Design the piece that makes a swinging carry arch click into its open and closed positions. It sits on the two ends of the arch's 4 mm rod, which hang side by side 14 mm down from the pivot axis, 5.2 mm apart, with ±0.3 mm scatter in that spacing. Both ends are cross-drilled 2 mm, 9.5 mm below the axis.

The arch turns 45.7 degrees. On the way the piece must push back a sprung bolt and pass its ridge, which is rounded to a 1 mm radius and lies 11.5 mm below the axis and, at rest, 7.4 mm behind it. The bolt can retreat 5.6 mm and pushes with 16 to 25 N. The piece turns between walls 13.2 mm apart; at the bolt's ridge only 7.6 mm is free. A hand may push the arch against its stop with 20 N at 87 mm. It works dry, near a hot iron, and 300,000 a year are needed.

The hand's push gives 20 x 0.087 = 1.7 N·m, or about 180 N on the rod ends at 9.5 mm. Injection-moulded PA6-GF30 carries that and resists wear from the bolt.

The body is a block 7.6 x 12.8 mm and 9 mm high, with a slot for each rod end. The slots are 4.05 mm wide in the driving direction, so there is little lost motion. Across it they are 0.3 mm longer, which takes up the scatter in spacing. A 2 mm pin through block and rod ends keeps the piece from sliding off; its hole is drilled after moulding.

A 7 mm wide arm fits the space at the ridge with 0.3 mm on each side. Its round nose, 2 mm in radius, is centred 15 mm from the axis. It pushes the bolt furthest back when its centre is about 1.9 mm above the ridge, 9.6 mm below the axis. The radii of nose and ridge add up to 3 mm, so the ridge is then √(15² − 9.6²) + √(3² − 1.9²) − 1 = 12.8 mm behind the axis. The bolt goes back 5.4 mm of its 5.6, with only 0.2 mm to spare.

The part in FreeCAD (millimetres):

```python
"""Latch."""

import math
import FreeCAD as App
import Part
from FreeCAD import Vector

PLAY = 0.3
ROD = 4
CRANK_Y = 2.6
CRANK = 14
LATCH_PIN = 2
LATCH_R = 15
LATCH_DROP = 20
NOSE_R = 2
LOCK_HALF = 6.4
LATCH_WAIST = -9.5
LATCH_ARM = 3.5


def pin_hole():
    return Part.makeCylinder(
        LATCH_PIN / 2,
        2 * LOCK_HALF,
        Vector(0, -LOCK_HALF, LATCH_WAIST),
        Vector(0, 1, 0),
    )


def latch_nose(angle):
    a = math.radians(LATCH_DROP + angle)
    return LATCH_R * math.cos(a), -LATCH_R * math.sin(a)


def prism(points, direction):
    return Part.Face(Part.makePolygon(points + points[:1])).extrude(direction)


def cone_sector(r1, r2, height, centre, start, sweep):
    sector = Part.makeCone(r1, r2, height, Vector(0, 0, 0), Vector(0, 0, 1), sweep)
    sector.Placement = App.Placement(centre, App.Rotation(Vector(0, 0, 1), start))
    return sector


def latch_body():
    half_x = 7.6 / 2
    corner = 2.5
    height = CRANK - 5
    inset = height * math.tan(math.radians(0.7))
    cx = half_x - corner
    cy = LOCK_HALF - corner
    across = prism(
        [
            Vector(-half_x, -cy, -CRANK),
            Vector(half_x, -cy, -CRANK),
            Vector(half_x - inset, -cy, -5),
            Vector(-half_x + inset, -cy, -5),
        ],
        Vector(0, 2 * cy, 0),
    )
    along = prism(
        [
            Vector(-cx, -LOCK_HALF, -CRANK),
            Vector(-cx, LOCK_HALF, -CRANK),
            Vector(-cx, LOCK_HALF - inset, -5),
            Vector(-cx, -LOCK_HALF + inset, -5),
        ],
        Vector(2 * cx, 0, 0),
    )
    corners = [
        cone_sector(corner, corner - inset, height, Vector(x, y, -CRANK), start, 90)
        for x, y, start in [(cx, cy, 0), (-cx, cy, 90), (-cx, -cy, 180), (cx, -cy, 270)]
    ]
    return across.multiFuse([along] + corners).removeSplitter()


def latch_arm():
    x, z = latch_nose(0)
    heel = Vector(4, -LATCH_ARM, -11)
    nose = Vector(x, -LATCH_ARM, z)
    along = (nose - heel).normalize() * NOSE_R
    side = Vector(-along.z, 0, along.x)
    outline = Part.Wire(
        [
            Part.LineSegment(heel - side, nose - side).toShape(),
            Part.Arc(nose - side, nose + along, nose + side).toShape(),
            Part.LineSegment(nose + side, heel + side).toShape(),
            Part.Arc(heel + side, heel - along, heel - side).toShape(),
        ]
    )
    return Part.Face(outline).extrude(Vector(0, 2 * LATCH_ARM, 0))


def crank_slot(y):
    r = (ROD + 0.05) / 2
    wide = r + 5 * math.tan(math.radians(0.55))
    low = LATCH_WAIST - 5
    high = LATCH_WAIST + 5
    flanks = prism(
        [
            Vector(-wide, y - PLAY / 2, low),
            Vector(wide, y - PLAY / 2, low),
            Vector(r, y - PLAY / 2, LATCH_WAIST),
            Vector(wide, y - PLAY / 2, high),
            Vector(-wide, y - PLAY / 2, high),
            Vector(-r, y - PLAY / 2, LATCH_WAIST),
        ],
        Vector(0, PLAY, 0),
    )
    ends = []
    for end_y, start in [(y + PLAY / 2, 0), (y - PLAY / 2, 180)]:
        ends.append(cone_sector(wide, r, 5, Vector(0, end_y, low), start, 180))
        ends.append(cone_sector(r, wide, 5, Vector(0, end_y, LATCH_WAIST), start, 180))
    return flanks.multiFuse(ends).removeSplitter()


def latch_moulding():
    moulding = latch_body().fuse(latch_arm()).removeSplitter()
    # slots take up the scatter in the cranks' spacing; their flanks drive
    for y in (-CRANK_Y, CRANK_Y):
        moulding = moulding.cut(crank_slot(y))
    return moulding


result = latch_moulding().cut(pin_hole()).removeSplitter()
Part.show(result)
```
